Between the hinge and the spray head of our drone there is a short straight stalk, which is yours. Both ends are glued into printed nylon sockets of 22.4 mm bore. The upper socket is 18 mm deep and the lower one 10 mm, and their end stops are 84 mm apart. The lower stop is a ledge 1.5 mm wide.

Hose and cable run outside. The head weighs about 0.3 kg. If somebody knocks it along the arm, the hinge above slips at about 1.5 N m; a knock from the side has no such relief. Pesticide mist and daily washing are normal. We build 120 a year.

The sockets settle the outside and the length: 22 mm, with 0.2 mm all round for glue, and 84 mm from stop to stop. That leaves material and wall.

I take 6061 tube with a 1.5 mm wall, sawn square and anodised. The wall stands on the lower ledge with all but 0.2 mm of its width. At the hinge's 1.5 N m the stress is only about 3 MPa, so strength would allow less, but this wall resists dents and knocks from the side, and the tube still weighs just 22 g. A plain cut tube needs no holes or threads, because the glue holds both ends.

CAD program (CadQuery, mm):

```python
"""Stalk tube."""

import cadquery as cq

STALK_D, STALK_WALL, STALK_Z = 22, 1.5, (-18, -102)

d = STALK_D
thick = STALK_WALL
length = STALK_Z[0] - STALK_Z[1]

result = cq.Workplane("YZ").circle(d / 2).circle(d / 2 - thick).extrude(length)
```
